- Datum: centre of the top face of a brass ring that supports this part; z up.
- Purpose: hold a glass liner of butter inside a rolling domed lid, and close the way in to the food.
- Ring: 80.3 mm hole, flat from radius 42.3 to 45 mm, sloping down inside that.
- Liner: hangs by a flat shoulder. Above the shoulder it is 87 mm across and 14 mm high; below, it is 15 mm deep and tapers from 77.2 mm across at the shoulder to 66 mm at the foot. It is lifted out by its rim.
- Lid: inner radius 49 mm about a centre at z = 4.5. It rolls right round underneath and may shift 0.25 mm sideways. Shut, it has notches reaching up to z = 8.5.
- Gap to the lid: at most 2.5 mm, never touching.
- Load: 20 N down through the liner, up to 29 mm off centre.
- Salt, fat, hand washing; silver look.
- Quantity: 20,000 a year.

Everything here must stay inside a 49 mm sphere. I draw the bowl from 0.7 mm brass sheet, 80 mm across and 32 mm deep. A 28 mm floor radius keeps it 6 mm or more from the lid as it passes underneath.

A ledge lies on the ring and takes the liner's shoulder. Below it, 3 mm of straight wall drops into the hole and centres the bowl within 0.15 mm, ready for soldering.

The collar has to stand above the lid's notches, so it rises to 11 mm. Its edge is rolled outward to 94.2 mm, which leaves 1.6 mm to the lid: 2.0 mm at most and 1.2 mm at least when both parts shift. The roll also gives a smooth edge where fingers reach for the liner.

The bowl is annealed between drawing and the restrike that forms ledge, collar and roll, then pinch-trimmed.

The model, in CadQuery:

```python
"""Bowl."""

import cadquery as cq

BOWL_D, BOWL_DEPTH, BOWL_T, FLOOR_R = 80, 32, 0.7, 28
COLLAR_D, COLLAR_H, LEDGE_R = 90, 11, 1
CURL_D, CURL_R, CURL_L = 94.2, 1.3, 2.5  # the collar's edge is rolled outward


def bowl_form(above):
    """The solid below the bowl's underside (above = 0) or below its inner face (above = BOWL_T); z = 0 is the ring's top face."""
    wall, collar, curl = BOWL_D / 2 - above, COLLAR_D / 2 - above, CURL_D / 2 - BOWL_T + above
    floor, top, base = above - BOWL_DEPTH, COLLAR_H - BOWL_T + above, above - BOWL_DEPTH - 10
    curl_r = CURL_R - BOWL_T + above
    corners = {(wall, floor): FLOOR_R - above, (wall, above): LEDGE_R + above, (collar, above): LEDGE_R + BOWL_T - above,
               (collar, top): curl_r, (curl, top): curl_r}
    half = cq.Sketch().polygon([(curl, base), *reversed(list(corners)), (0, floor), (0, base), (curl, base)])
    for (x, y), r in corners.items():
        half = half.reset().vertices(cq.selectors.NearestToPointSelector((x, y, 0))).fillet(r)
    return cq.Workplane("XZ").placeSketch(half.reset()).revolve(360, (0, 0, 0), (0, 1, 0))


bowl = bowl_form(BOWL_T).cut(bowl_form(0))
below_curl = (
    cq.Workplane("XY", origin=(0, 0, COLLAR_H - CURL_L))
    .circle(CURL_D)
    .circle(COLLAR_D / 2 + BOWL_T)
    .extrude(-2 * BOWL_DEPTH)
)

result = bowl.cut(below_curl)
```
